The tail of a vertical-take-off drone stands on one slim foot on the centre plane. Heights z run from the ground, y aft from the wing's root leading edge, in mm.

- Tail belly above: z 196 at y 700, 209 at y 800, 215 at y 902.
- Mortise in the belly: 9.4 wide, y 769.8 to 825.2, closed at z 213.2.
- A carbon rod, 6 across and 205 long, lies inside. Its upper end is at y 790, z 211.5, and it leans 17.5° so that its lower end is aft.
- A 2 mm rubber pad is bonded underneath and touches the ground, centred at y 864.
- Everything aft of y 930 is kept free for the pusher propeller.
- Tail-first landing: the aircraft's whole weight, 130 N.
- Low drag and mass; rain, wet grass, -20 to 60 °C.
- 100 a year.

The foot must take 130 N through a long, thin blade, so the rod carries the push and the blade only steadies it. A 6 mm carbon rod 205 mm long buckles near π² × 120,000 × 63.6 / 205² = 1,790 N.

I print the blade in PA12 powder. Its top follows the curved belly, and a leaning bore runs down inside it, which would need a split mould otherwise.

The aerofoil tapers from about 190 mm along the belly to a 56 mm chord at the foot. Walls are 1 mm and the inside is hollow from z 10 to 192. An 8.4 mm web surrounds the rod's 6.4 mm bore, which is open at the top for bonding.

A tenon, 9 x 55 mm, fills the mortise. Two 4 mm holes in its top let the powder out and are hidden once it is bonded. Below, a shoe 62 x 11 mm gives the pad more area than the blade's end would.

CAD program (CadQuery, mm):

```python
"""Ventral fin."""

import math
import cadquery as cq

SOCKET_GAP = 0.2  # bond line in a printed socket
WALL = 1.0  # printed shells
HULL = [(-358, 7, 140, 154, 2), (-338, 32, 123, 171, 2.1), (-290, 62, 106, 200, 2.25), (-200, 90, 95, 234, 2.4), (-100, 101, 92, 257, 2.4),
        (0, 103, 92, 268, 2.4), (130, 99, 93, 273, 2.4), (270, 87, 103, 271, 2.35), (420, 68, 131, 266, 2.3), (570, 48, 167, 262, 2.2),
        (700, 34, 196, 262, 2.1), (800, 28, 209, 264, 2), (902, 25, 215, 265, 2)]
NOSE, TAIL_END = HULL[0][0], HULL[-1][0]
NOSE_TIP = NOSE - 1  # just ahead of the fuselage's nose; the hull's curves are spaced from here
CONE_Y = 660
TAIL_EDGE = 0.5
FIN = [(226, 676, 888, 0.06), (4, 836, 892, 0.16)]
FIN_TENON = (9, 770, 825, 198, 213)  # width, y from and to, z from and to
FIN_ROD = (790, 17.5, 205)  # y at the top, lean, length
SHOE, FOOT_PAD = (11, 2.5), 2  # the shoe: width, height; a rubber pad under it takes the wear, and is peeled off and renewed
LEG_ROD_D = 6  # diameter of the fin's carbon rod
UP = (True, True, False)


def lofted(wires, ruled=False):
    return cq.Workplane(obj=cq.Solid.makeLoft(wires, ruled))


def oval_points(y, half, low, mid, high, full, count=24):
    points = []
    for k in range(count):
        c, s = math.cos(2 * math.pi * k / count), math.sin(2 * math.pi * k / count)
        r = (abs(c) ** full + abs(s) ** full) ** (-1 / full)
        points.append(cq.Vector(half * c * r, y, mid + s * r * (high - mid if s > 0 else mid - low)))
    return points


def oval(y, *sizes):
    """A cross-section at y from half width, belly, middle, back and fullness."""
    points = oval_points(y, *sizes)
    return cq.Wire.assembleEdges([cq.Edge.makeSpline(points, periodic=True, parameters=list(range(len(points) + 1)))])


def hull_row(y):
    """Half width, belly, back and fullness at y, on fair curves through the rows."""
    us, u = [math.sqrt(r[0] - NOSE_TIP) for r in HULL], math.sqrt(y - NOSE_TIP)
    k = max(i for i in range(len(us) - 1) if us[i] <= u or i == 0)
    h, row = us[k + 1] - us[k], []
    t = (u - us[k]) / h
    for c in range(1, 5):
        rates = [(b[c] - a[c]) / (q - p) for a, b, p, q in zip(HULL, HULL[1:], us, us[1:])]
        slopes = [rates[0], *((a * (r - q) + b * (q - p)) / (r - p) for a, b, p, q, r in zip(rates, rates[1:], us, us[1:], us[2:])), rates[-1]]
        row.append((1 + 2 * t) * (1 - t) ** 2 * HULL[k][c] + t * (1 - t) ** 2 * h * slopes[k] + t * t * (3 - 2 * t) * HULL[k + 1][c] + t * t * (t - 1) * h * slopes[k + 1])
    return row


def hull_sizes(y):
    """Half width, belly, middle, back and fullness."""
    half, low, high, full = hull_row(y)
    return half, low, (low + high) / 2, high, full


def cone():
    return lofted([oval(y, *hull_sizes(y)) for y in range(CONE_Y - 25, TAIL_END + 25, 25)])


def foil_point(r, chord, thick, depth=0.0):
    """A point of a four-digit aerofoil: r runs from -1 (trailing edge, one side) by 0 (nose) to 1 (trailing edge, other side)."""
    def outside(r):
        u = r * r
        half = 5 * thick * chord * (0.2969 * abs(r) - 0.126 * u - 0.3516 * u ** 2 + 0.2843 * u ** 3 - 0.1036 * u ** 4) + TAIL_EDGE * u
        return cq.Vector(math.copysign(half, r), u * chord, 0)
    way = (outside(r + 1e-5) - outside(r - 1e-5)).normalized()
    return outside(r) + cq.Vector(-way.y, way.x, 0) * depth


def foil(z, lead, trail, thick, depth=0.0, to=1.0, count=28):
    """A level aerofoil at z, so deep under its outside, cut off at the share to of its chord."""
    start, end = -math.sqrt(to), math.sqrt(to)
    points = [cq.Vector(0, lead, z) + foil_point(start + (end - start) * k / count, trail - lead, thick, depth) for k in range(count + 1)]
    outline = cq.Edge.makeSpline(points, parameters=list(range(count + 1)))
    return cq.Wire.assembleEdges([outline, cq.Edge.makeLine(points[-1], points[0])])


def blade_sections(rows, depth=0.0, to=1.0):
    """Level sections of a fin."""
    return [foil(*row, depth, to) for row in rows]


def tenon(sizes):
    width, y0, y1, z0, z1 = sizes
    return cq.Workplane("XY", origin=(0, (y0 + y1) / 2, z0)).box(width, y1 - y0, z1 - z0, centered=UP)


def along_rod(shape):
    """Lean a shape drawn below the origin to the fin's rod."""
    y, lean, _ = FIN_ROD
    return shape.rotate((0, 0, 0), (1, 0, 0), lean).translate((0, y, FIN_TENON[4] - 1.5))


ys = (FIN_TENON[1] + 5, FIN_TENON[2] - 4)
solid = FIN_TENON[3] - 6
length = FIN_ROD[2]
bottom, lead, trail, _ = FIN[-1]

rib = along_rod(
    cq.Workplane("XY", origin=(0, 0, -length - 20))
    .box(20, LEG_ROD_D + 2 * 1.2, length + 20, centered=UP)
)
room = (
    lofted(blade_sections(FIN, WALL, 0.78), ruled=True)
    .intersect(cq.Workplane("XY", origin=(0, 450, bottom + 6)).box(40, 1100, solid - bottom - 6, centered=UP))
    .cut(rib)
)
shoe = (
    cq.Workplane("XY", origin=(0, (lead + trail) / 2, FOOT_PAD))
    .slot2D(trail - lead + 6, SHOE[0], 90)
    .extrude(SHOE[1])
)
socket = along_rod(
    cq.Workplane("XY", origin=(0, 0, -length))
    .circle(LEG_ROD_D / 2 + SOCKET_GAP)
    .extrude(length + 5)
)
# the powder runs out here
drains = (
    cq.Workplane("XY", origin=(0, 0, solid - 3))
    .pushPoints([(0, y) for y in ys])
    .circle(2)
    .extrude(60)
)

result = (
    lofted(blade_sections(FIN), ruled=True)
    .cut(cone())
    .union(tenon(FIN_TENON))
    .cut(room)
    .union(shoe)
    .cut(socket)
    .cut(drains)
)
```
